Design the wall of a farm robot's control cabinet, which stands in rain; 20 a year. Measured from its front, its middle and the floor, its outline is 376 mm deep and 760 wide with 32 mm corners, up to a lid at 364. A welded frame stands 5.5 mm inside this outline, give or take 3 mm. Its M4 threads, true to 1 mm along the wall, lie 99 and 304 back, 30 and 322 up on both sides, and in front 187 and 320 either side of the middle, 30 up. M6 bolts hold a front bar (300 and 40 left, 300 right, 313 up; these go on into M6 threads in the frame), rear posts (340 either side, 58 and 278 up) and a hook on the left (210 and 270 back, 198 up). A rear door covers an opening of 600 x 272, centred 166 up, with 18 M4 screws on a 618 x 290 line. A cable grommet needs a 14 mm hole on the left, 264 back and 320 up.

Rain makes me avoid corner joints. I cut the whole wall from one 1.5 mm DC01 sheet by laser, roll the four corners and close it with a single weld. The weld goes in the rear wall, 50 mm from the middle, where the door opening leaves only a 30 mm sill and a 62 mm header. That is 92 mm of weld instead of 364, and it falls between two of the door's screws. I have it ground flush outside, because the door's foam seal crosses it.

The frame's threads may be 1 mm out, so the M4 screws get 6 mm holes, and 9 mm washers, because a 7.6 mm head alone could leave the hole's edge open to the rain. The front bar's bolts get 9 mm. The posts and the hook bolt to the sheet alone and keep the normal 6.6 mm.

Sheet of 1.5 mm is too thin to tap, so the door's 18 holes are 5.4 mm, for pressed-in nuts. The opening's corners have a 6 mm radius. Powder coat goes on after welding and covers the seam too.

CAD program (CadQuery, mm):

```python
"""Cabinet shell. One sheet, closed by a welded seam through the sill and the header of its doorway.
The front lies at x = 116 and looks toward -x, left is -y, and the floor is at z = 362."""

import math
import cadquery as cq

CLEAR = {2.5: 2.9, 3: 3.4, 4: 4.5, 5: 5.5, 6: 6.6, 8: 9, 10: 11}
HATCH_RIM = 18
HATCH_PITCH = 110
PROFILE = 30
CAB_FRONT = 116
CAB_REAR = 492
CAB_W = 760
CAB_R = 32
CAB_LOW = 362
CAB_TOP = 726
SHELL_T = 1.5
DOOR_OPENING = (600, 272)
DOOR_Z = 528
SHELL_SEAM_Y = 50
HOOP_X = (215, 420)
SHELL_HOLE_D = 6
BAR_HOLE_D = 9
SHELL_SCREW_Z = (392, 684)
FRONT_SCREW_Y, FRONT_SCREW_Z = (-320, -187, 187, 320), SHELL_SCREW_Z[0]
BAR_Z = 705
BAR_BOLT_Y = (-300, -40, 300)
REAR_POST_Y = 340
REAR_BOLT_Z = (420, 640)
HOOK_BOLT_X = (326, 386)
HOOK_Z = 560
WALL_GROMMET = (380, 682)
WALL_GROMMET_D = 14


def hatch_screws(opening):
    a, b = (size + HATCH_RIM for size in opening)
    along, up = (math.ceil(size / HATCH_PITCH) for size in (a, b))
    half = [*[(a * (k / along - 0.5), b / 2) for k in range(along + 1)], *[(a / 2, b * (k / up - 0.5)) for k in range(1, up)]]
    return [(s * x, s * y) for s in (-1, 1) for x, y in half]


SHELL_SCREWS = [(x, z) for x in HOOP_X for z in SHELL_SCREW_Z]
BAR_BOLTS = [(y, BAR_Z - PROFILE) for y in BAR_BOLT_Y]
REAR_BOLTS = [(s * REAR_POST_Y, z) for s in (-1, 1) for z in REAR_BOLT_Z]
FRONT_SCREWS = [(y, FRONT_SCREW_Z) for y in FRONT_SCREW_Y]
HOOK_BOLTS = [(x, HOOK_Z) for x in HOOK_BOLT_X]

depth, height = CAB_REAR - CAB_FRONT, CAB_TOP - CAB_LOW
floor = cq.Workplane("XY", origin=((CAB_FRONT + CAB_REAR) / 2, 0, CAB_LOW))
front = cq.Workplane("YZ", origin=(CAB_FRONT, 0, 0))
rear = cq.Workplane("YZ", origin=(CAB_REAR, 0, 0))
left = cq.Workplane("XZ", origin=(0, -CAB_W / 2, 0))
door = cq.Workplane("YZ", origin=(CAB_REAR, 0, DOOR_Z))

# The bent sheet and its seam
inside = (
    floor.rect(depth - 2 * SHELL_T, CAB_W - 2 * SHELL_T)
    .extrude(height)
    .edges("|Z")
    .fillet(CAB_R - SHELL_T)
)
seam = cq.Workplane("XY", origin=(CAB_REAR - SHELL_T, SHELL_SEAM_Y, CAB_LOW)).box(
    SHELL_T, 0.2, height, centered=False
)
shell = (
    floor.rect(depth, CAB_W)
    .extrude(height)
    .edges("|Z")
    .fillet(CAB_R)
    .cut(inside)
    .cut(seam)
)

# Screws and bolts in the walls
shell = (
    shell
    .cut(cq.Workplane("XZ").pushPoints(SHELL_SCREWS).circle(SHELL_HOLE_D / 2).extrude(CAB_W / 2, both=True))
    .cut(front.pushPoints(FRONT_SCREWS).circle(SHELL_HOLE_D / 2).extrude(SHELL_T))
    .cut(front.pushPoints(BAR_BOLTS).circle(BAR_HOLE_D / 2).extrude(SHELL_T))
    .cut(rear.pushPoints(REAR_BOLTS).circle(CLEAR[6] / 2).extrude(-SHELL_T))
    .cut(left.pushPoints(HOOK_BOLTS).circle(CLEAR[6] / 2).extrude(-SHELL_T))
)

# The doorway, and the holes for the clinch nuts round it
shell = (
    shell
    .cut(door.rect(*DOOR_OPENING).extrude(-SHELL_T).edges("|X").fillet(6))
    .cut(door.pushPoints(hatch_screws(DOOR_OPENING)).circle(5.4 / 2).extrude(-SHELL_T))
)

shell = shell.cut(left.pushPoints([WALL_GROMMET]).circle(WALL_GROMMET_D / 2).extrude(-SHELL_T))

result = shell
```
